This is the working surface of a welding table, 3000 x 1500 mm overall. The datum is the centre of its upper face, x lengthwise. Side walls stand flush beside it, their inner faces at y = ±735 mm. End walls 15 mm thick stand under it, their outer faces at x = ±1500 mm. Ribs 10 mm thick carry it at x = ±125, ±675, ±1275 and y = ±275 mm.

Customers' fittings need 28.00 to 28.15 mm bores at 100 ± 0.05 mm, and we want fixing points halfway between as well. Bolts join 15 mm accessories to the plate. They grip 29.1 to 31 mm in total, and their balls spread behind the bore and need a seat there.

The plate carries 4280 kg spread out, and 472 Nm in one bore from a clamp. It sees spatter and returns the welding current. It may weigh 500 kg. We build 200 a year.

The grip and the weight limit set the thickness. At 15 mm, plate and accessory make 30 mm. After boring, 3.88 m² of metal remains, so 25 mm plate would weigh 3.88 x 0.025 x 7850 = 761 kg.

Two grids, 30 x 15 and 29 x 14, give 856 bores in rows 50 mm apart. Each has a 1 mm chamfer in front and a 2 mm one behind as the ball seat. That leaves 18 mm between rows underneath, 4 mm on each side of a rib.

The S355 plate is laser cut with stock and welded into the box, which is stress relieved. Only then are the face, ends and bores machined, so welding cannot shift the grid. The top is oiled, because paint would block the current.

The weak point is the 12 mm land in each bore. Alone it would see 6 x 472,000 / (28 x 12²) = 702 N/mm². Friction and the clamp's collar lower that to an estimated 490, still above yield, so full-force clamping may mark the rims.

CAD program (CadQuery, mm):

```python
"""Top plate. It lies between the long aprons; top and aprons are milled flat and square on the welded box.

The underside lies at z = 0, so the brief's datum, the centre of the upper face, is at z = 15.
"""

import cadquery as cq

BORE, PITCH, PLATE, SINK = 28, 100, 15, 1
BALL_SEAT = 2  # the chamfer behind each bore, on which a bolt's balls bear
LENGTH = 3000
WIDTH = 1500
EDGE = 2
INNER_W = WIDTH - 2 * PLATE
LINE = 0.5  # depth of the engraved grid lines


def grids(length, width):
    """Columns and rows of the square grid, and of the one that lies between its bores."""
    return [(length // PITCH - k, width // PITCH - k) for k in (0, 1)]


def lines(length):
    return [i * PITCH - length / 2 for i in range(1, length // PITCH)]


def turned(points):
    """A solid of revolution about z from (radius, height) points."""
    return cq.Workplane("XZ").polyline(points).close().revolve(360, (0, 0, 0), (0, 1, 0))


def bores(length, width):
    """The diagonal grid of bores, chamfered on both sides."""
    r = BORE / 2
    bore = (
        turned([(0, 0), (r + BALL_SEAT, 0), (r, BALL_SEAT), (r, PLATE - SINK), (r + SINK, PLATE), (0, PLATE)])
        .rotate((0, 0, 0), (0, 0, 1), 45)
        .val()
    )
    return [
        cq.Workplane("XY").rarray(PITCH, PITCH, n, m).eachpoint(lambda at: bore.moved(at))
        for n, m in grids(length, width)
    ]


result = (
    cq.Workplane("XY")
    .box(LENGTH, INNER_W, PLATE, centered=(True, True, False))
    .edges("|Y and >Z")
    .chamfer(EDGE)
)
for plane, size in ("XZ", LENGTH), ("YZ", WIDTH):
    grooves = (
        cq.Workplane(plane)
        .pushPoints([(u, PLATE) for u in lines(size)])
        .polygon(4, 2 * LINE)
        .extrude(LENGTH, both=True)
    )
    result = result.cut(grooves)
for grid in bores(LENGTH, WIDTH):
    result = result.cut(grid)
```
